Users bolt their fixtures to this table, which rides on two ball guide blocks and reaches down one side to the drive. Height is from the beam's mid-height, across from the rail's centre (front negative), length from the table's middle.
- Blocks: 34 wide, centres at ±32.5, tops at 45.5, each with four M4 threads, 6 deep, on 26 x 26.
- Drive arm: -40 to -26 across, 104 long, shoulders at 24.3, with a tongue 44.9 long up to 39.2. M4 screws rise to 31 at ±33 and ±43, -33.5 across.
- A 6 mm pin is pressed into the arm from above at 0, -33.5; its head, 7.5 x 2.5, seats at 41.5.
- Fixtures: a 14 mm spigot with two M8 screws 40 apart, or slot 6 hammer nuts.
- Load: 300 N down, 240 N along.
- Top no higher than 68; 2,000 a year.

Plate, leg and nut slots form one constant section, so it is extruded in 6063 and sawn to 104 mm. Block seat, locating edge, foot and notch are then milled in one set-up, since they place the drive against the guide.

The plate is 13 mm thick, which puts the top at 58.5. The M8 threads lie over the guide blocks, so they are blind: in a through thread, a screw that reaches in more than 13 mm presses on a block and strains the table off it. They are milled 8 mm deep in flat core holes 9.5 deep, which leaves 3.5 mm of metal over the blocks. At 20 mm2 of sheared metal per millimetre and 125 N/mm2, 8 mm of thread hold 20 kN; a fully tightened 8.8 screw pulls about 17. The user's instructions must give the thread's depth, since a longer screw stops in the table and leaves the fixture loose. Two slots, 26 apart, run in line with the block screws. These have low heads, 2.8 high, on 3 mm of metal, and end 0.2 mm under the slots' floors, so nuts slide over them. The screws' 8 mm bores take 1 mm off each 3 mm lip at 19.5 and 45.5 mm from the table's middle, so a hammer nut holds on both lips there too. With the slots 32 apart, the bores would cut right through the inner lips and leave a nut one lip only. At the table's middle, the spigot's recess reaches out to the inner lips' roots. The lips are therefore 3.3 mm thick, and keep 1.8 under the recess; the usual 1.8 mm lips of a profile 20 would keep 0.3, and a nut could tear them out. Screws for the nuts must be 1.5 mm longer than on a profile 20, and the user's instructions must say so.

A 3 mm edge beside the seat squares the table to both blocks. The notch is 45.0 long for the tongue, and takes the thrust. The pin's hole is 6.6 mm, under a 9 mm recess that hides the head below the bevelled corner. The spigot's recess is 1.5 deep.

The model, in CadQuery:

```python
"""Table."""

import cadquery as cq

BEAM_H = 44
MID = BEAM_H / 2
M4_CLEAR = 4.5
TAP_CHAMFER = 0.2
SEAT_DEEP = 0.5
RAIL_Z = BEAM_H - SEAT_DEEP
BLOCK_W = 34
BLOCK_H = 24
BLOCK_HOLES = 26
BLOCK_PITCH = 65
TABLE_L, SIDE_OUT, SIDE_IN, TIE_Y = 104, -40, -26, -33.5
HOLDER_SCREWS = (-43, -33, 33, 43)
LEG_THREAD = 9
TONGUE_L = 45
TONGUE_Z = 39.5
JOINT_Z = 24.3
TABLE_Z, TABLE_BACK, BEVEL_Y, BEVEL_Z = MID + 36.5, 24, -24, 43
TABLE_SEAT = RAIL_Z + BLOCK_H - MID
SHOULDER_H, TABLE_FLOOR = 3, 3  # the blocks' locating edge, and metal under the screw heads
TABLE_SLOT_Y, TABLE_SLOT_W, TABLE_SLOT_LIP, TABLE_SLOT_ROOM, TABLE_SLOT_DEEP = BLOCK_HOLES / 2, 6, 3.3, 12, 7  # slot 6 of profile 20, for hammer nuts, with lips thicker by the spigot's recess; in line with the block screws, whose bores so leave both lips
TABLE_BORE, TABLE_TAP, TABLE_TAP_PITCH, SPIGOT_D, SPIGOT_DEEP = 8, 8, 40, 14, 1.5
TABLE_THREAD, TABLE_CORE, TABLE_CORE_DEEP = 8, 6.8, 9.5  # blind, so that no fixture screw reaches a guide block
BLOCK_SCREWS = [(s * BLOCK_PITCH / 2 + u * BLOCK_HOLES / 2, v * BLOCK_HOLES / 2) for s in (-1, 1) for u in (-1, 1) for v in (-1, 1)]
PIN_BORE = 9
PIN_Z = 41.5
PIN_CLEAR = 6.6


def table_profile(stock=0):
    """With stock: as extruded, before the foot of the leg, the blocks' seat and its locating edge are milled."""
    seat, edge = TABLE_SEAT - stock, -BLOCK_W / 2 + stock
    body = (
        cq.Workplane("YZ")
        .polyline([(TABLE_BACK, seat), (TABLE_BACK, TABLE_Z), (BEVEL_Y, TABLE_Z), (SIDE_OUT, BEVEL_Z), (SIDE_OUT, JOINT_Z - stock), (SIDE_IN, JOINT_Z - stock),
                   (SIDE_IN, TABLE_SEAT - SHOULDER_H), (edge, TABLE_SEAT - SHOULDER_H), (edge, seat)])
        .close()
        .extrude(TABLE_L / 2, both=True)
    )
    mouths = (
        cq.Workplane("YZ")
        .pushPoints([(y, TABLE_Z) for y in (-TABLE_SLOT_Y, TABLE_SLOT_Y)])
        .rect(TABLE_SLOT_W, 2 * TABLE_SLOT_LIP)
        .extrude(TABLE_L / 2, both=True)
    )
    rooms = (
        cq.Workplane("YZ")
        .pushPoints([(y, TABLE_Z - (TABLE_SLOT_LIP + TABLE_SLOT_DEEP) / 2) for y in (-TABLE_SLOT_Y, TABLE_SLOT_Y)])
        .rect(TABLE_SLOT_ROOM, TABLE_SLOT_DEEP - TABLE_SLOT_LIP)
        .extrude(TABLE_L / 2, both=True)
        .edges("|X")
        .fillet(0.6)
    )
    return body.cut(mouths).cut(rooms)


tongue = cq.Workplane("XY", origin=(0, (SIDE_OUT + SIDE_IN) / 2, JOINT_Z)).rect(TONGUE_L, SIDE_IN - SIDE_OUT).extrude(TONGUE_Z - JOINT_Z)

table = (
    table_profile()
    .cut(tongue)
    .copyWorkplane(cq.Workplane("XY", origin=(0, 0, TABLE_Z)))
    .pushPoints(BLOCK_SCREWS)
    .cboreHole(M4_CLEAR, TABLE_BORE, TABLE_Z - TABLE_SEAT - TABLE_FLOOR, TABLE_Z - TABLE_SEAT)
    .rarray(TABLE_TAP_PITCH, 1, 2, 1)
    .cskHole(TABLE_TAP, TABLE_TAP + 2 * TAP_CHAMFER, 90, TABLE_THREAD)
    .rarray(TABLE_TAP_PITCH, 1, 2, 1)
    .hole(TABLE_CORE, TABLE_CORE_DEEP)
    .pushPoints([(0, 0)])
    .hole(SPIGOT_D, SPIGOT_DEEP)
    .pushPoints([(0, TIE_Y)])
    .cboreHole(PIN_CLEAR, PIN_BORE, TABLE_Z - PIN_Z, TABLE_Z - TONGUE_Z)
)

holder_threads = (
    cq.Workplane("XY", origin=(0, TIE_Y, JOINT_Z))
    .pushPoints([(x, 0) for x in HOLDER_SCREWS])
    .circle(2)
    .extrude(LEG_THREAD)
)

result = table.cut(holder_threads)
```
